Surgeons lead a microscope's head by two handgrips, each made of two halves that meet on an upright plane, and this is the right half of both, so 600 are needed a year. The datum is the end of a level 12 mm steel stud that enters the grip from behind along the joint; a 6 mm pin crosses the stud 5.5 mm behind its end and reaches 54 mm down, and the hand may pull with 100 N, 100 mm below the stud. Push buttons of 10 mm sit on the joint 1.5 mm ahead and 16 mm up, 24.5 mm behind and 17 mm down, and 19.5 mm behind and 31 mm down, facing in turn forward and 55° upward, backward and 15° downward, and backward and 5° downward, while a thumb button belongs to this half alone, 7 mm right, 10.5 mm ahead and 6 mm up, facing forward and 20° upward; gloved hands hold the grip for hours, and it is wiped with disinfectant.

A rounded hand shape with ribs, 600 times a year, suits a small mould. I use black ABS V0 with a 2.5 mm wall and no paint to wear off. The shell is 148 mm long, with four finger hollows at the back. The ridges between the hollows are only 2 to 3 mm wide, and sharp edges on them would press into a hand that holds the grip for hours, so the edges where the hollows meet the grip's outside have a radius of 1 mm. I ask the left half's designer for the same radius, so that the ridges meet flush at the joint. The hollows' edges on the joint stay sharp, so that the bonded halves close without a groove that holds dirt.

The stud alone would twist in thin plastic, so the load is spread over two ribs. One seats the stud; the other holds the pin 48 mm lower. The pull gives 100 × 100 / 48 = 208 N on the lower rib, about 18 MPa under the 6 mm pin where the rib is 1.95 mm thick. The halves are bonded together, and the left one also to the stud.

The mould opens square to the joint. The three buttons on the joint get half a hole in each shell, which the mould can form. The thumb button's hole lies square to that direction and wholly within this half, so it is drilled afterwards in a jig. The shell is fed from its foot, away from the buttons.

The model, in build123d:

```python
"""Right grip shell. x runs to the right from the joint, y to the back and z up; the end of the stud, on its axis, lies at (0, -10.5, 4)."""

import math
from functools import cache
from build123d import *

MOULD_WALL = 2.5
GRIP_DROP = 4
UP = (Align.CENTER, Align.CENTER, Align.MIN)
DOWN = (Align.CENTER, Align.CENTER, Align.MAX)
FLIP = Rot(180, 0, 0)
FACING = {"+z": Rot(0, 0, 0), "-z": FLIP, "+x": Rot(0, 90, 0), "-x": Rot(0, -90, 0), "+y": Rot(-90, 0, 0), "-y": Rot(90, 0, 0)}


def on(facing, level, points):
    """Places on a face that looks the given way, each with its z out of the face; points hold the two other coordinates."""
    k = "xyz".index(facing[1])
    return [Pos(*p[:k], level, *p[k:]) * FACING[facing] for p in points]


def rounded(corners, inset=0.0, plane=Plane.XY):
    """The face inside corners (x, y, radius), drawn smaller all round by inset."""
    points = [Vector(c[0], c[1]) for c in corners]
    sense = math.copysign(1, sum(a.cross(b).Z for a, b in zip(points, points[1:] + points[:1])))
    bends = []
    for k, corner in enumerate(corners):
        a, b = (points[k] - points[k - 1]).normalized(), (points[(k + 1) % len(points)] - points[k]).normalized()
        turn = math.atan2(a.cross(b).Z, a.dot(b))
        across = Vector(-a.Y - b.Y, a.X + b.X).normalized()
        tip = points[k] + across * (sense * inset / math.cos(turn / 2))
        r = max(corner[2] - inset * sense * math.copysign(1, turn), 1) if corner[2] else 0
        back = r * abs(math.tan(turn / 2))
        bends.append((tip - a * back, tip + across * math.copysign(r / math.cos(turn / 2) - r, turn), tip + b * back, r))
    edges = []
    for (start, middle, end, r), following in zip(bends, bends[1:] + bends[:1]):
        if r:
            edges.append(Edge.make_three_point_arc(start, middle, end))
        if (following[0] - end).length > 1e-6:
            edges.append(Edge.make_line(end, following[0]))
    face = Face(Wire(edges))
    return plane * (face if face.normal_at().Z > 0 else -face)


def oblong(x0, x1, y0, y1, r):
    return (x0, y0, r), (x1, y0, r), (x1, y1, r), (x0, y1, r)


def drafted(corners, z0, z1, inset=0.0, draft=1.5, edge=0.0, plane=Plane.XY):
    """A solid that narrows from z0 to z1, with its edge at z1 rounded."""
    ends = [rounded(corners, inset + lean, plane.offset(z)) for z, lean in ((z0, 0), (z1, abs(z1 - z0) * math.tan(math.radians(draft))))]
    solid = Solid.make_loft([f.outer_wire() for f in ends], ruled=True)
    if edge:
        solid = solid.fillet(edge, [e for e in solid.edges() if abs(plane.to_local_coords(e.center()).Z - z1) < 1e-3])
    return solid


def drilled(places, d, depth):
    with Locations(*places):
        Cylinder(d / 2, depth, align=DOWN, mode=Mode.SUBTRACT)


GRIP_BARREL = 12
GRIP_PIN_Y = -5
GRIP_RIB_Z = -44
GRIP_ROWS = ((24, -2, 7, 8), (19, -3, 14, 17), (2, -4, 17, 23), (-24, -8, 16, 19), (-52, -12, 17, 20), (-82, -11, 17, 20), (-106, -6, 15, 17), (-119, -2, 11, 12), (-124, 0, 5, 6))  # z, middle y, half width, half depth
GRIP_KEYS = [Pos(x, y, z) * Rot(lean, 0, 0) for x, y, z, lean in ((-7, -21, 10, 70), (7, -21, 10, 70), (0, -12, 20, 35), (0, 14, -13, -105), (0, 9, -27, -95))]
GRIP_FINGERS, GRIP_KEY_D = ((13, -47), (12, -68), (14, -89), (18, -108)), 10


@cache
def grip_skin(wall):
    """Half a handgrip from its joint on x = 0, or the room in it."""
    top, foot = GRIP_ROWS[0][0], GRIP_ROWS[-1][0]
    with BuildPart() as skin:
        for z, y, wide, deep in GRIP_ROWS:
            with BuildSketch(Plane.XY.offset(z - wall * (z > 10) + wall * (z < -110))), Locations((0, y)):
                Ellipse(wide - wall * (0.5 if z in (top, foot) else 1), deep - wall * (0.5 if z in (top, foot) else 1))
        loft()
        split(bisect_by=Plane.YZ)
        for z, up in ((top - wall - 0.1, 1), (foot + wall + 0.1, -1)):
            split(bisect_by=Plane((0, 0, z), z_dir=(0.04, 0, up)), keep=Keep.BOTTOM)
        with Locations(*on("+x", -1, GRIP_FINGERS)):
            Cone(10.3 + wall, 11.3 + wall, 25, align=UP, mode=Mode.SUBTRACT)
        if not wall:  # the hollows' edges are rounded for the hand; those on the joint stay sharp
            fillet([e for hollow in skin.faces().filter_by(GeomType.CONE) for e in hollow.edges() if e.center().X > 0.1], 1)
    return skin.part


@cache
def grip_moulding():
    with BuildPart() as shell:
        add(grip_skin(0))
        add(grip_skin(MOULD_WALL), mode=Mode.SUBTRACT)
        for rib in (oblong(0.5, 3.1, GRIP_DROP - 10, GRIP_DROP + 10, 0), oblong(-40, 10, GRIP_RIB_Z - 1.3, GRIP_RIB_Z + 1.3, 0)):  # seats of the ball stud and of its pin
            add(drafted(rib, 20, 0, draft=1, plane=Plane.YZ) & grip_skin(1))
        drilled(on("+y", 30, [(0, GRIP_DROP)]), GRIP_BARREL + 0.2, 30.2)
        drilled(on("+z", GRIP_RIB_Z + 2, [(0, GRIP_PIN_Y)]), 6.2, 4)
        drilled([key * Pos(0, 0, 10) for key in GRIP_KEYS[2:]], GRIP_KEY_D + 0.3, 16)
    return shell.part


@cache
def make_right_grip_shell():
    with BuildPart() as shell:
        add(grip_moulding())
        drilled([GRIP_KEYS[1] * Pos(0, 0, 10)], GRIP_KEY_D + 0.3, 26)
    return shell.part


result = make_right_grip_shell()
```
